Pellets fall from a 250 mm square inlet on to a spreader, which should throw them outwards over an eight-sided bin. The hardest places to reach are the four narrow sides, on the diagonals, 940 mm from the centre. The spreader is in two halves with an adjustable gap that lets some feed straight down; design one half.

It stands on a flat foot. Take the middle of the foot's straight inner side as datum: the foot's outer edges run from a point 154 mm straight out to points 154 mm to each side. Inside them the foot is open, but for a 14 mm rim along each edge and a 24 mm bar from the datum to the point. Stay under 140 mm of height above the foot. Pellets rest at about 30 degrees, and none may stay on it or in it when the feed stops. Number needed: 120 a year.

Half a four-sided pyramid does this with two facets, each facing a diagonal and so a narrow side of the bin. It is about 131 mm high and reaches 150 mm out, which leaves nearly 4 mm at the foot's point for the weld.

The facets slope at 51 degrees and the hip between them at 41, both steeper than the 30 at which pellets rest. There is no floor and no back wall, so whatever gets inside falls through the foot's openings, except a thin layer that can lie on the foot's bar and rims. That misses the brief, which lets none stay. The half must be shut to pellets: by a back wall of the same sheet, welded in between the facets and flush with the foot's straight side, and a small plate under each cropped corner.

The two facets are one piece of 2.66 mm mild steel sheet, folded once along the hip by 66 degrees. That leaves no weld on the edge the feed strikes first. The outer corners are cropped to 20 mm edges. The blank is laser cut, folded, welded to its foot and painted; the feed will soon polish the paint off the facets.

The model, in FreeCAD:

```python
"""Spreader half. Half a pyramid, folded along its hip, which is the z axis.

The origin is the tip of the inner faces, 130 mm above the datum on the foot; z runs outwards and down.
"""

from math import atan2, cos, hypot, sin, tan

import FreeCAD as App
import Part
from FreeCAD import Vector

SHEET = 2.66
BEND_R = 3.2
SPREADER = 150
SPREADER_HEIGHT = 130

hip = hypot(SPREADER, SPREADER_HEIGHT)
drop, along, wing = SPREADER * SPREADER_HEIGHT / hip, SPREADER_HEIGHT**2 / hip, 0.9

half_turn = atan2(drop, SPREADER)
setback = BEND_R * tan(half_turn)
width = hypot(SPREADER, drop)
share = setback / width
low, high = share * along, hip + share * (along - hip)

outline = Part.makePolygon(
    [
        Vector(-wing * SPREADER, -wing * drop, wing * along),
        Vector(-share * SPREADER, -share * drop, low),
        Vector(-share * SPREADER, -share * drop, high),
        Vector(-wing * SPREADER, -wing * drop, hip + wing * (along - hip)),
        Vector(-wing * SPREADER, -wing * drop, wing * along),
    ]
)
side = Part.Face(outline).extrude(Vector(-drop, SPREADER, 0) * (SHEET / width))

outer_r = BEND_R + SHEET
centre_y = -BEND_R / cos(half_turn)
dx, dy = sin(half_turn), cos(half_turn)

inner_left = Vector(-BEND_R * dx, centre_y + BEND_R * dy, low)
inner_right = Vector(BEND_R * dx, centre_y + BEND_R * dy, low)
outer_right = Vector(outer_r * dx, centre_y + outer_r * dy, low)
outer_left = Vector(-outer_r * dx, centre_y + outer_r * dy, low)

profile = Part.Wire(
    [
        Part.Arc(inner_left, Vector(0, centre_y + BEND_R, low), inner_right).toShape(),
        Part.makeLine(inner_right, outer_right),
        Part.Arc(outer_right, Vector(0, centre_y + outer_r, low), outer_left).toShape(),
        Part.makeLine(outer_left, inner_left),
    ]
)
bend = Part.Face(profile).extrude(Vector(0, 0, high - low))

other_side = side.mirror(Vector(0, 0, 0), Vector(1, 0, 0))
result = bend.fuse([side, other_side]).removeSplitter()
Part.show(result)
```
